- Shows the flow setting of a valve; 50,000 a year.
- Datum: the neck's rim, heights downwards; angles anticlockwise from above, from a key flat on the insert that carries this part.
- Insert: hexagon 17 mm across flats, corners turned to 18.9 mm, with the key flat as a seventh across one corner, also 8.5 mm from the axis. A groove cuts the corners to 18.2 mm from 0.2 mm above the rim to 1.1 mm below. There the flats end on a round shank of 18.9 mm, which bears this part.
- Neck: recess 25.2 mm in diameter, 1.2 mm deep. An actuator seats on the rim, so nothing may stand above it.
- A fixed mark on the rim lies at -65 degrees at full flow. Seen from the insert it moves through +0, 23, 37, 52, 65, 75, 85, 95, 106 and 117 degrees for 100, 90 ... 10%.
- Fitted by hand from above, one way only. Up to 120 °C.

The groove and the shallow recess ask for a thin ring that snaps on. It is injection moulded in PA6-GF30, marks included.

At 24.5 mm across and 1 mm thick it turns freely in the recess and lies 0.1 mm below the rim, which allows for the insert's 0.1 mm of upward play. It is loose in the groove and can ride up another 0.3 mm, so it may stand up to 0.3 mm above the rim until the actuator pushes it back, flush at worst. The opening follows the hexagon at 17.1 mm across flats, with its corners cut to 18.3 mm, so it catches under the 18.9 mm corners. A 1.5 mm slit lets the ring spread over them. A matching seventh flat allows one angle only, so the scale can't be fitted 60 degrees out. It doesn't stop the ring from snapping on upside down, so "one way only" is not met: the blank face then shows. The underside must get the same ten ticks, placed so that they come to the same angles when the ring is turned over about the line through flat and slit. Then there is no wrong way up, and 0.4 mm of plastic is left where two ticks lie back to back. Until that is changed, the fitter must put the ticks up.

Ten ticks, 0.6 mm wide and 0.3 mm deep, sit at the given angles. They shorten from 2.6 to 0.8 mm as the flow falls, which shows the direction without figures. The moulding gate sits on a flat 0.4 mm deep in the rim, so its stub can't rub on the neck.

The model, in FreeCAD:

```python
"""Scale ring. Keyed by the insert's flats and slit so that it snaps under their corners, it lies inside the neck's rim, on which the actuator seats.
Here z = 0 is the ring's underside, 1.1 mm below the rim, and heights run upwards; +X points to the key flat."""

import math

import FreeCAD as App
import Part
from FreeCAD import Vector

PLAY = 0.1
INDEX_AT = -90
SKIRT_TURN = -25
INSERT_AF = 17
SCALE_D = 24.5
SCALE_T = 1
SCALE_BORE = 18.3
SCALE_SLIT = 1.5
TICKS = [0, 23, 37, 52, 65, 75, 85, 95, 106, 117]  # degrees from wide open for 100, 90 ... 10 % of the flow
TICK_L, TICK_STEP, TICK_W, TICK_DEPTH = 2.6, 0.2, 0.6, 0.3  # the ticks shorten with the flow
GATE_FLAT = 0.4  # in the scale ring's rim, so that the gate's vestige clears the neck

O, Z = Vector(0, 0, 0), Vector(0, 0, 1)

flat = (INSERT_AF + PLAY) / 2
corner = flat / math.cos(math.radians(30))
points = [Vector(corner * math.cos(math.radians(a)), corner * math.sin(math.radians(a)), 0) for a in range(0, 360, 60)]
bore = Part.Face(Part.makePolygon(points + points[:1])).extrude(Vector(0, 0, SCALE_T))
bore = bore.common(Part.makeCylinder(SCALE_BORE / 2, SCALE_T))
bore = bore.cut(Part.makeBox(5, INSERT_AF, SCALE_T, Vector(flat, -INSERT_AF / 2, 0)))

ring = Part.makeCylinder(SCALE_D / 2, SCALE_T).rotated(O, Z, 180)  # the seam falls in the slit
ring = ring.cut(bore)
ring = ring.cut(Part.makeBox(SCALE_D, SCALE_SLIT, SCALE_T, Vector(-SCALE_D, -SCALE_SLIT / 2, 0)))
ring = ring.cut(Part.makeBox(SCALE_D, 2 * GATE_FLAT, SCALE_T, Vector(-SCALE_D / 2, SCALE_D / 2 - GATE_FLAT, 0)))

for n, angle in enumerate(TICKS):
    start = Vector(SCALE_D / 2 - TICK_L + n * TICK_STEP, -TICK_W / 2, SCALE_T - TICK_DEPTH)
    tick = Part.makeBox(TICK_L, TICK_W, TICK_DEPTH, start)
    ring = ring.cut(tick.rotated(O, Z, INDEX_AT - SKIRT_TURN + angle))

result = ring.removeSplitter()
Part.show(result)
```
